We need one common piece that marks and stops the ends of travel on a gantry's slides: ten per machine, 60 a year.

It sits on a flat steel face, held by four M8 threads at 22 mm either side of centre along the travel and 14 mm across it. The wall behind can be as thin as 8 mm.

On an overrun a shock absorber with a 26 mm button strikes its end. The force averages 20 kN, 30 mm above the seat and 21 mm off the centre line. Inductive switches with a 6 mm range pass it sideways. Some look at its top from 38 mm above the seat, others at its flank from 33 mm off the centre line, 23 mm above the seat. Coolant mist is present.

A solid block of S355, 80 × 60 × 35 mm, milled from bar and zinc plated against the mist. Steel also gives an inductive switch its full range.

Height and width follow from the switches: 35 mm leaves a 3 mm gap above, and 60 mm leaves 3 mm at the flank, half the range in both cases.

The 80 mm length resists tipping. A push of 20 kN at 30 mm is 600 N m. About the far edge, the two distant screws act at 62 mm and take roughly 4.5 kN each, which M8 carries easily.

The heads sink into counterbores 9 mm deep, so the top that passes the switches stays flat. Friction may not hold the whole blow. The block then slides up to the 1 mm play in its holes and bears on the screws.

The model, in FreeCAD:

```python
"""Stop dog."""

import FreeCAD as App
import Part
from FreeCAD import Vector

Z = Vector(0, 0, 1)
SIDES = (-1, 1)
CLEAR = {5: 5.5, 6: 6.6, 8: 9, 10: 11, 12: 13.5, 16: 17.5, 20: 22, 24: 26}
COUNTERBORE = {5: 9.5, 6: 11, 8: 14.5, 10: 17.5, 12: 20}
DOG, DOG_SCREWS = (80, 60, 35), [(a * 22, b * 14) for a in SIDES for b in SIDES]


def on(points, z):
    """Points of a plan, at height z."""
    return [Vector(p[0], p[1], z) for p in points]


def holes(shape, points, along, diameter, depth):
    return shape.cut([Part.makeCylinder(diameter / 2, depth, p, along) for p in points])


def sunk_holes(shape, points, along, size, depth):
    shape = holes(shape, points, along, CLEAR[size], depth)
    return holes(shape, points, along, COUNTERBORE[size], size + 1)


def plate(size):
    return Part.makeBox(size[0], size[1], size[2], Vector(-size[0] / 2, -size[1] / 2, 0))


def make_stop_dog():
    dog = plate(DOG)
    dog = sunk_holes(dog, on(DOG_SCREWS, DOG[2]), -Z, 8, DOG[2])
    return dog.removeSplitter()


result = make_stop_dog()
Part.show(result)
```
